Datum: the centre of a robot's wrist, outward along its tilt axis.

- The part holds the outer ring of a 6808 ball bearing (40 x 52 x 7) in one cheek of the wrist's fork. The bearing lies from 52 to 59 mm, on a journal that ends at 60.5 mm.
- The cheek is aluminium, 46 to 58 mm out. Its bore is 80 mm, because a 77 mm flange has to pass through it at assembly. Four M4 threads, 12 mm deep, lie on a 90 mm circle in its outer face.
- The other side of the wrist locates it endways, so this bearing must be free to shift slightly.
- Radial load about 700 N.
- A belt runs across, from 69 mm outward.
- 400 a year.

The cap fills the ring between a 52 mm bearing and an 80 mm bore. The load presses on the bearing's seat with only 700 / (52 × 7) = 2 MPa, so aluminium will do. I turn it from 6061-T6, which also grows with the aluminium cheek as the wrist warms up.

An 80 mm pilot, 8.5 mm long, centres the cap in the cheek. The bearing's seat is bored 52 mm and ends at 59.5 mm, half a millimetre beyond the ring, so the bearing can shift and doesn't fight the other side. A lip with a 48 mm bore then overlaps the ring by 2 mm all round and keeps it in, while the 40 mm journal turns freely inside.

The flange is 99 mm across, with four holes for M4 screws. It is only 4 mm thick, so the screw heads end at 66 mm, 3 mm under the belt.

The part in build123d (millimetres):

```python
"""Bearing cap."""

import math
from typing import NamedTuple
from build123d import *

PITCH = {3: 0.5, 4: 0.7, 5: 0.8, 6: 1.0, 8: 1.25, 10: 1.5, 16: 2.0}  # ISO 261, coarse
CLEAR = {3: 3.4, 4: 4.5, 5: 5.5, 6: 6.6, 8: 9, 10: 11}  # ISO 273, medium
WAYS = {"+X": (1, 0, 0), "-X": (-1, 0, 0), "+Y": (0, 1, 0), "-Y": (0, -1, 0), "+Z": (0, 0, 1), "-Z": (0, 0, -1)}
CENTRE = [(0, 0)]
LEAD = 0.5  # lead-in chamfer of bores and spigots
FIT = 0.04  # play of a pilot in its bore; it comes off the shaft
RUN_OUT = 3  # pitches of drilled hole under a thread


class Holes(NamedTuple):
    """Holes in the face that looks along `way` at `level`; points are its other two coordinates.
    kind: drill, tap, ream, bore (flat floor, with a lead-in) or spot (flat floor)."""

    way: str
    level: float
    points: list
    d: float
    depth: float
    kind: str = "drill"
    fine: float = 0
    frame: Location = Location()  # of a face that stands askew

    @property
    def pitch(self):
        return self.fine or PITCH[self.d]

    @property
    def core(self):
        return round(self.d - self.pitch, 1)

    @property
    def floor(self):
        return self.level - self.depth * sum(WAYS[self.way])

    def places(self, lift=0.0):
        return [self.frame * spot(self.way, self.level, p) * Pos(0, 0, lift) for p in self.points]


def spot(way, level, point=(0, 0)):
    """A place on a face, with its Z along the way that the face looks."""
    at = list(point)
    at.insert("XYZ".index(way[1]), level)
    return Location(Plane(at, x_dir=(0, 1, 0) if way[1] == "X" else (1, 0, 0), z_dir=WAYS[way]))


def polar(r, angle, centre=(0, 0)):
    return centre[0] + r * math.cos(math.radians(angle)), centre[1] + r * math.sin(math.radians(angle))


def bolt_circle(d, count, start=0.0, centre=(0, 0)):
    return [polar(d / 2, start + 360 * k / count, centre) for k in range(count)]


B6808 = (40, 52, 7)
FORK_Y = 58
FORK_GAP = 46
CAP_BORE = Holes("-Y", -FORK_Y, CENTRE, 80, FORK_Y - FORK_GAP, "bore")
CAP_THREADS = Holes("-Y", -FORK_Y, bolt_circle(90, 4, 45), 4, 12, "tap")
CAP = (99, 4, 49.5, 48)  # the bearing cap: flange, its thickness, its inner end, its lip's bore
CAP_BEARING_Y = 52
CAP_HOLES = Holes("+Z", FORK_Y + CAP[1], CAP_THREADS.points, CLEAR[4], CAP[1])


def outline(points, r=0.0):
    """A polygon whose corners are rounded by r, or by their own third number."""
    with BuildSketch(mode=Mode.PRIVATE) as shape:
        area = sum(p[0] * q[1] - p[1] * q[0] for p, q in zip(points, [*points[1:], points[0]]))
        Polygon(*[p[:2] for p in (points if area > 0 else points[::-1])], align=None)
        for p in points:
            if radius := p[2] if len(p) > 2 else r:
                fillet(shape.vertices().sort_by_distance((p[0], p[1], 0))[0], radius)
    return shape.face()


def turned(profile, place=Location(), mode=Mode.ADD):
    """Revolves (radius, height) points about the Z of a place."""
    return revolve(place * (Plane.XZ * outline(profile)), Axis(place), mode=mode)


def cut(*patterns):
    """Drills, taps, reams, bores or spot-faces each pattern of holes."""
    tools = []
    for h in patterns:
        r, deep = h.d / 2, -h.depth
        if h.kind in ("tap", "ream"):
            core, end = (h.core / 2, deep - RUN_OUT * h.pitch) if h.kind == "tap" else (r - 0.1, deep - 1)
            profile = [(0, 0), (r, 0), (r, deep), (core, deep), (core, end), (0, end - core * math.tan(math.radians(20)))]
        elif h.kind == "bore":
            profile = [(0, 0), (r + LEAD, 0), (r, -LEAD), (r, deep), (0, deep)]
        else:
            profile = [(0, 0), (r, 0), (r, deep), (0, deep)]
        tool = Solid.revolve(Face(Wire.make_polygon([(x, 0, z) for x, z in profile])), 360, Axis.Z)
        tools += [tool.moved(place) for place in h.places()]
    add(tools, mode=Mode.SUBTRACT, clean=False)


def cap_profile():
    (flange, thick, inner, lip), p, bore, floor = CAP, (CAP_BORE.d - FIT) / 2, B6808[1] / 2, CAP_BEARING_Y + B6808[2] + 0.5  # the outer ring floats
    return [(bore + LEAD, inner), (p - LEAD, inner), (p, inner + LEAD), (p, FORK_Y), (flange / 2, FORK_Y), (flange / 2, FORK_Y + thick), (lip / 2, FORK_Y + thick), (lip / 2, floor), (bore, floor), (bore, inner + LEAD)]


with BuildPart() as cap:
    turned(cap_profile())
    cut(CAP_HOLES)

result = cap.part
```
